This frame closes the front of a drone's battery bay; 150 are needed a year. The datum is the pod's middle at its parting line. Inside the shell there is room 192.7 mm wide, 64 mm up and 148.2 mm down. The belly is bonded to the frame's edge and the nose's ring to its front face. Five members end in it: longerons 4 x 46 mm at x ±84, top edge at +20; a 6 mm battery floor, upper face at -120, on tenons 24 mm wide at x ±35; and 6 mm keels at x ±31, on tenons 12 mm deep under the floor. A hard landing sends 310 N up through the keels. Cooling air passes through a filter 130 x 98 mm, taped on behind and centred at -62. A hose and a lead, each in an 8 mm rubber sleeve, pass on the centre line at +18 and 0.

Flat, light and full of slots: this is a job for 4 mm aircraft plywood, cut by laser in one pass. The slots then place floor, keels and longerons for bonding, without a jig for each.

Slots are 0.15 mm wider than what enters them, which leaves room for glue. The keels' slots open into the floor's, so the landing load bears up against the floor's tenons. Each side takes 155 N. The floor's tenon passes it to the frame on 24 x 4 mm, or 1.6 MPa, which plywood holds easily. The keel, though, meets that tenon on only 6 x 4 mm: 6.5 MPa, about where birch starts to crush across its grain. So the keel's own tenon must be glued on both flanks; their 2 x 12 x 4 mm would carry the load alone at 1.6 MPa in shear.

The air opening is 120 x 90 mm with 18 mm corners. The filter laps it by 5 mm at the sides and 4 mm above and below, enough for tape. There is 13 mm of wood between the opening and the floor's slots, and over 20 mm to the longerons. The sleeves' holes are 8.1 mm. The outline stays 0.1 mm inside the shell.

CAD program (build123d, mm):

```python
"""Nose bulkhead."""

import math
from bisect import bisect
from typing import Callable, NamedTuple
from build123d import *

bond = 0.15
parting = 0.09  # half the glue line between two formed halves
thick_ply = 4
deck_ply = 6
pod_rows = ((-566, 16, 13, 18, 2, 2), (-510, 44, 37, 56, 2.1, 2.2), (-440, 66, 59, 92, 2.2, 2.4), (-340, 84, 80, 126, 2.3, 2.7), (-200, 98, 100, 153, 2.4, 3),
            (0, 108, 113, 166, 2.5, 3.4), (200, 109, 110, 168, 2.6, 3.5), (400, 106, 91, 164, 2.6, 3.5), (510, 98, 66, 150, 2.6, 3.2))
pod_wall = 1.5
pod_draft = 0.06  # slope at the parting
nose_y, hatch_y, bay_y, cone_y = 510, 185, -170, -500  # bulkheads
deck_z, floor_z, tray_z = 26, -120, -15  # upper faces
tab_x, tab_width = 35, 24  # tenons of the decks
longeron_x, longeron_height = 84, 46
inlet_z, outlet_z, hose_grommet = -62, 14, (8, 4, 10)
keel_x = 31
keel_tenon = 12
leg_screw_x = 14
leg_screw_z = (-19, -39)
leg_plate_t = 3.04
arming_lead_z = 0
instrument_z = 18
UP = (0, 0, 1)
AHEAD = (0, 1, 0)
AFT = (0, -1, 0)


def between(rows, at):
    """The row at that station, on curves that pass through the given rows and never overshoot them."""
    steps = [b[0] - a[0] for a, b in zip(rows, rows[1:])]
    rates = [[(v - u) / h for u, v in zip(a, b)] for a, b, h in zip(rows, rows[1:], steps)]
    slopes = [rates[0], *([2 * p * q / (p + q) if p * q > 0 else 0 for p, q in zip(a, b)] for a, b in zip(rates, rates[1:])), rates[-1]]
    k = bisect([r[0] for r in rows], at) - 1
    if not 0 <= k < len(steps):
        end = 0 if k < 0 else -1
        return [v + s * (at - rows[end][0]) for v, s in zip(rows[end], slopes[end])][1:]
    t, h = (at - rows[k][0]) / steps[k], steps[k]
    return [(1 + 2 * t) * (1 - t) ** 2 * a + t * (1 - t) ** 2 * h * p + t * t * (3 - 2 * t) * b + t * t * (t - 1) * h * q for a, b, p, q in zip(rows[k], rows[k + 1], slopes[k], slopes[k + 1])][1:]


def spaced(first, last, count):
    return [first + (last - first) * k / (count - 1) for k in range(count)]


def spline(point, count):
    """A smooth edge through point(t), t from 0 to 1."""
    ends = [(point(t + 0.001) - point(t - 0.001)) * 500 for t in (0, 1)]
    return Edge.make_spline([point(t) for t in spaced(0, 1, count + 1)], ends, parameters=spaced(0, 1, count + 1), scale=False)


def closed(first, second):
    """The outline of two edges that run side by side, joined by lines where their ends lie apart."""
    return Wire([first, second, *(Edge.make_line(first @ t, second @ t) for t in (0, 1) if (first @ t - second @ t).length > 1e-4)])


class Form(NamedTuple):
    """An outer surface. point(station, t, side): t runs from rim to rim of the upper (1) or lower (-1) half; axis: the way the stations go; cut(t): the way a trimmed rim faces."""
    point: Callable
    axis: Vector
    cut: Callable
    count: int

    def under(self, station, t, side, depth):
        """The point of that section which lies depth under the surface."""
        along = self.point(station + 0.5, t, side) - self.point(station - 0.5, t, side)
        normal = along.cross(self.point(station, t + 1e-6, side) - self.point(station, t - 1e-6, side)).normalized() * side
        inward = normal - self.axis * normal.dot(self.axis) - self.cut(t) * normal.dot(self.cut(t))
        return self.point(station, t, side) + inward * (depth / inward.dot(normal))

    def edge(self, station, side, depth=0, last=1):
        return spline(lambda t: self.under(station, t * last, side, depth), self.count)

    def outline(self, station, depth=0, last=1):
        return closed(self.edge(station, 1, depth, last), self.edge(station, -1, depth, last))

    def body(self, stations, depth=0, last=1):
        return Solid.make_loft([self.outline(s, depth, last) for s in stations])

    def wall(self, station, side, inner, outer=0):
        """One half's section, with its rims clear of the other half."""
        face = lambda depth: spline(lambda t: self.under(station, t, side, depth) + Vector(UP) * side * parting * (2 * t - 1) ** 8, self.count)
        return closed(face(outer), face(inner))

    def skin(self, stations, side, inner, outer=0):
        return Solid.make_loft([self.wall(s, side, inner, outer) for s in stations])


def drafted(half, high, z, draft):
    """The half width that leaves the parting at the draft's slope."""
    return half - draft * z * (1 - z / high)


def oval(t, side, y, half, top, bottom, full_top, full_bottom, draft=pod_draft):
    """A point of a section of the pod, from its left to its right rim."""
    high, power = (top, full_top) if side > 0 else (bottom, full_bottom)
    c, s = math.cos(math.pi * t), math.sin(math.pi * t)
    r = (abs(c) ** power + abs(s) ** power) ** (-1 / power)
    return Vector(-drafted(half, high, high * r * s, draft) * r * c, y, side * high * r * s)


HULL = Form(lambda y, t, side: oval(t, side, y, *between(pod_rows, y)), Vector(AHEAD), lambda t: Vector(UP) * (2 * t - 1) ** 2, 16)
hull_stations = spaced(cone_y - 50, nose_y + 80, 31)


def seat(at, out):
    """Where a screw or fitting bears: its z points out of the work."""
    return Location(Plane(at, z_dir=out))


def across(place):
    """The same place on the aircraft's other side, for a piece that is symmetric about its own YZ plane or mirrored in it."""
    plane, flip = Plane(place), lambda v: Vector(-v.X, v.Y, v.Z)
    return Location(Plane(flip(plane.origin), x_dir=-flip(plane.x_dir), z_dir=flip(plane.z_dir)))


def both(*places):
    """These places on the right side, then on the left."""
    right = [p if p.position.X > 0 else across(p) for p in places]
    return right + [across(p) for p in right]


half_ply = thick_ply / 2
shell_end = cone_y - half_ply
keel_top = floor_z - deck_ply
bulkhead_decks = {nose_y: [(floor_z, deck_ply)], hatch_y: [(floor_z, deck_ply), (deck_z, deck_ply)], bay_y: [(deck_z, deck_ply), (tray_z, thick_ply)], cone_y: []}
bulkhead_openings = {nose_y: [(120, 90, inlet_z)], hatch_y: [(130, 105, -50), (110, 52, 62), (40, 20, -146)], bay_y: [(120, 60, -65), (84, 48, 58), (100, 20, 3)], cone_y: [(36, 20, outlet_z)]}
leg_screws = both(*[seat((leg_screw_x, shell_end - leg_plate_t, z), AFT) for z in leg_screw_z])
y = nose_y

narrower = Plane.XZ.offset(-y - math.copysign(half_ply, y))
outline = narrower.to_local_coords(section(HULL.body(hull_stations, pod_wall + (0.1 if y > cone_y else 0.03)), narrower))
with BuildPart() as part:
    with BuildSketch(Plane.XZ):
        add(outline)
        for width, height, z in bulkhead_openings[y]:
            with Locations((0, z)):
                RectangleRounded(width, height, min(height / 2 - 1, 18), mode=Mode.SUBTRACT)
        for z, thick in bulkhead_decks[y]:
            with Locations((tab_x, z - thick / 2), (-tab_x, z - thick / 2)):
                Rectangle(tab_width + bond, thick + bond, mode=Mode.SUBTRACT)
        if y >= hatch_y:
            with Locations((keel_x, keel_top), (-keel_x, keel_top)):
                Rectangle(deck_ply + bond, keel_tenon + bond / 2, align=(Align.CENTER, Align.MAX), mode=Mode.SUBTRACT)
        if y == nose_y:
            with Locations((0, instrument_z), (0, arming_lead_z)):
                Circle(hose_grommet[0] / 2 + 0.05, mode=Mode.SUBTRACT)
        if y > cone_y:
            with Locations(*[(x, deck_z - deck_ply - longeron_height / 2) for x in (longeron_x, -longeron_x)]):
                Rectangle(thick_ply + bond, longeron_height + bond, mode=Mode.SUBTRACT)
        else:
            with Locations(*[(s.position.X, s.position.Z) for s in leg_screws]):
                Circle(2.25, mode=Mode.SUBTRACT)
    extrude(amount=thick_ply / 2, both=True)

result = part.part
```
